This spring carries the steel armature of a motor's holding brake on its hub, passes 80 N m between them without play and draws the armature back when the brake is released; 2,000 are needed a year. The hub's seat, 110 mm across, has four M5 threads on a 94 mm circle, and the armature has four more on the same circle, 45° away from them. A stop on the hub, 74 mm across, stands 1.3 mm proud of the seat, and the armature's back rests on it, where it must be held against 280 N; it then travels 0.5 mm to the brake's poles, from which it must be lifted against 620 N.

A flat ring, stiff in its plane and soft across it, does both jobs with no sliding fit. I laser-cut it from hardened spring strip.

The strip is 0.8 mm thick, so with the armature on its 1.3 mm stop the ring is already bent by 0.5 mm. Its eight arcs, 16 mm wide and about 26.5 mm long between screw heads, then give 8 x 12EI x 0.5 / 26.5³ = 360 N by simple beam theory. I expect about 320 N there and 920 N at the poles, where stretch adds to bending; both are to be measured. Bending stress at 1.0 mm is about 700 MPa, which calls for hardened strip.

The 80 N m puts 425 N on each armature screw, or 50 MPa across the strip at a hole. The 78 mm bore clears the stop by 2 mm, and the eight 5.3 mm holes lie in the middle of the ring's width.

The model, in CadQuery:

```python
"""Brake spring."""

import cadquery as cq

ROD_HOLE = 5.3
SPRING_T = 0.8
SPRING_BORE = 78
SPRING_CIRCLE = 94
SPRING_SCREWS = 4
HUB_D = 110

result = (
    cq.Workplane("XY")
    .circle(HUB_D / 2)
    .circle(SPRING_BORE / 2)
    .polarArray(SPRING_CIRCLE / 2, 0, 360, 2 * SPRING_SCREWS)
    .circle(ROD_HOLE / 2)
    .extrude(SPRING_T)
)
```
